- Frame inside a robot's head; it hangs the head on its nodding axis.
- Datum: centre of the face; x across, y up the face, z outward.
- Nodding axis: along x at y = 4.7, z = −22.8. The yoke that carries the head spans x = ±18.
- Servo on the −x side: mounting face at x = −22.5, 9 mm pilot, two M2.5 screws 20.5 above the axis, 8 apart. Pivot pin on the +x side: flange seat at x = 23.5, 9 mm collar, M2.5 screws 8.75 above and below.
- Head shell: screw bosses at x = ±82, y = ±19, ending at z = −9.5. Display's back: z = −5.
- Bezel hooks grip behind this part's ends at x = ±88, y = ±9.
- Projector: screws at x = ±8, y = −21; its body starts at y = −30.5.
- Torch: a 5 mm LED, glued into this part from behind at x = −81, y = 0.
- Four yoke screws on a 20.6 mm circle are driven through this part, along a line crossing it at y = 8.6, 16° off square.
- Loads: 0.8 N m about the axis, 13 N sideways. 1,000 a year.

Shell, bezel and projector all want one flat plane behind the display, and the axis wants two upright ears. One sheet of aluminium 5052-H32, 1.5 mm thick, gives both. It is laser-cut and bent, with no press tool to pay for at this volume.

The plate lies from z = −9.5 to −8, which leaves 3 mm behind the display for leads. The ears are lanced out of the plate and folded back, so servo and pin sit on one part and stay in line.

If the pin's ear takes the whole 13 N, its 28 mm root sees 13 × 13.3 / (28 × 1.5² / 6) = 16 MPa. The servo's two screws share 0.8 / 0.0205 = 39 N.

The pin's screws turn into clinch nuts, which want 4.8 mm from hole centre to edge. The ear is 28 mm wide, which gives them 14 − 8.75 = 5.25 mm to its sides; at 26 mm they would have 4.25 mm, and the edges could bulge. The collar's finished hole comes within 8.75 − 4.6 = 4.15 mm of them, and a bulge there would pinch the collar. So this hole is cut at 7 mm, which leaves 8.75 − 3.5 = 5.25 mm, and bored to 9.2 mm once the nuts are pressed in.

A 28 mm hole lets the driver and the yoke's screws through; their heads span about 25 mm. A folded lip stiffens the lower edge and ends 0.5 mm short of the projector.

CAD program (build123d, mm):

```python
"""Head carrier."""

import math
from build123d import *

TIP_Y = -40
TIP_Z = 837.5
TIP_LEAN = 43
FACE_Y, FACE_Z, FACE_LEAN = -79, 863.5, 31
CLEAR = {2.5: 2.9, 3: 3.4, 4: 4.5}  # clearance holes
CLINCH_D = {2.5: 4.2, 3: 4.2, 4: 5.4}  # holes of self-clinching nuts and standoffs
SERVO_HOLES = [(20.5, -4), (20.5, 4)]
SERVO_PILOT_D = 9
TILT_Z = 25
CARRIER_Z, CARRIER_T, SERVO_TAB_X, PIN_TAB_X = -9.5, 1.5, -21, 22
PIN_CIRCLE = 17.5
PIN_COLLAR_D = 9
HEAD_HOLES = [(x, y) for x in (-82, 82) for y in (-19, 19)]
CARRIER_X = 88
TORCH_X = -81
PROJECTOR_HOLES = [(-8, -21), (8, -21)]
NECK = Pos(0, TIP_Y, TIP_Z) * Rot(TIP_LEAN, 0, 0)  # z along the pan axis
HEAD = Pos(0, FACE_Y, FACE_Z) * Rot(90 - FACE_LEAN, 0, 0)  # z out of the face
PIVOT = (HEAD.inverse() * NECK * Pos(0, 0, TILT_Z)).position  # the tilt axis, in the head


def outline(points, plane=Plane.XY, radius=0):
    """A closed polygon on the plane, with its corners rounded."""
    if sum(a[0] * b[1] - a[1] * b[0] for a, b in zip(points, [*points[1:], points[0]])) < 0:
        points = points[::-1]
    with BuildSketch(plane) as sketch:
        Polygon(*points, align=None)
        if radius:
            fillet(sketch.vertices(), radius)
    return sketch.sketch


def pins(places, d, start, end, draft=0, plane=Plane.XY, mode=Mode.ADD):
    """Round bosses along the plane's z: d across at start, and narrower by the draft toward end."""
    tip = d / 2 - abs(end - start) * math.tan(math.radians(draft))
    for x, y in places:
        foot = Plane(plane.from_local_coords((x, y, start)), plane.x_dir, plane.z_dir * math.copysign(1, end - start))
        add(Solid.make_cone(d / 2, tip, abs(end - start), foot) if draft else Solid.make_cylinder(d / 2, abs(end - start), foot), mode=mode)


def holes(places, d, start, end, draft=0, plane=Plane.XY):
    pins(places, d, start, end, draft, plane, Mode.SUBTRACT)


def bend_axis(panel, a, b, angle, t):
    """The axis of a bend of radius t along the panel's edge a to b: metal on its left, positive toward the panel's z."""
    start, end = panel.from_local_coords(a), panel.from_local_coords(b)
    return Axis(start + panel.z_dir * (2 * t if angle > 0 else -t), (start - end) * math.copysign(1, angle))


def flange_plane(panel, a, b, angle, t):
    """The plane of the flange beyond that bend: origin in the middle of the bend's end, y away from it."""
    hinge, start, end = bend_axis(panel, a, b, angle, t), panel.from_local_coords(a), panel.from_local_coords(b)
    turn = Axis((0, 0, 0), hinge.direction)
    return Plane(hinge.position + ((start + end) / 2 - hinge.position).rotate(turn, abs(angle)), start - end, panel.z_dir.rotate(turn, abs(angle)))


def fold(panel, a, b, angle, t):
    """Adds that bend, and gives the flange's plane."""
    start, end = panel.from_local_coords(a), panel.from_local_coords(b)
    revolve(Face(Wire.make_polygon([start, end, end + panel.z_dir * t, start + panel.z_dir * t])), bend_axis(panel, a, b, angle, t), abs(angle))
    return flange_plane(panel, a, b, angle, t)


def flange(plane, width, length, t, corner=3):
    """A plain flange on a bend, with its free corners rounded."""
    with BuildSketch(plane) as sketch:
        Rectangle(width, length, align=(Align.CENTER, Align.MIN))
        if corner:
            fillet(sketch.vertices().group_by(Axis.Y)[-1], corner)
    extrude(sketch.sketch, t)


PIN_HOLES = [(-PIN_CIRCLE / 2, 0), (PIN_CIRCLE / 2, 0)]
PIVOT_AXIS = Pos(0, PIVOT.Y, PIVOT.Z) * Plane.YZ.location  # z along the tilt axis, in the head
CARRIER_HOLE = (0, 8.6)

t, plate, side = CARRIER_T, Plane.XY.offset(CARRIER_Z), Plane(PIVOT_AXIS)
reach = CARRIER_Z - t - PIVOT.Z
tabs = [(-1, SERVO_TAB_X + t, PIVOT.Y + 8.5, 35, reach + 8.5), (1, PIN_TAB_X - t, PIVOT.Y, 28, reach + 7.5)]  # side, root x, middle y, width, length
with BuildPart() as carrier:
    extrude(outline([(CARRIER_X, -24), (CARRIER_X, 24), (60, 41), (-60, 41), (-CARRIER_X, 24), (-CARRIER_X, -24), (-50, -27), (50, -27)], plate, 4), t)
    flange(fold(plate, (-46, -27), (46, -27), -90, t), 92, 6.5, t)  # stiffening lip
    for way, x, y, width, length in tabs:
        with BuildSketch(plate) as lance:
            with Locations((x + way * (length + 6) / 2, y)):
                Rectangle(length + 6, width + 4)
            with Locations((x, y)), GridLocations(0, width + 2, 1, 2):
                SlotCenterToCenter(2, 2)
        extrude(lance.sketch, t, mode=Mode.SUBTRACT)
        flange(fold(plate, (x, y - way * width / 2), (x, y + way * width / 2), -90, t), width, length, t, 4)
    holes([(0, 0)], SERVO_PILOT_D + 0.2, SERVO_TAB_X, SERVO_TAB_X - t, plane=side)
    holes(SERVO_HOLES, CLEAR[2.5], SERVO_TAB_X, SERVO_TAB_X - t, plane=side)
    holes([(0, 0)], PIN_COLLAR_D + 0.2, PIN_TAB_X, PIN_TAB_X + t, plane=side)  # cut at 7, and bored to this size once the clinch nuts are in
    holes(PIN_HOLES, CLINCH_D[2.5], PIN_TAB_X, PIN_TAB_X + t, plane=side)
    holes([CARRIER_HOLE], 28, 0, t, plane=plate)
    holes(HEAD_HOLES, 3.2, 0, t, plane=plate)
    holes(PROJECTOR_HOLES, CLEAR[2.5], 0, t, plane=plate)
    holes([(TORCH_X, 0)], 5.1, 0, t, plane=plate)

result = carrier.part
```
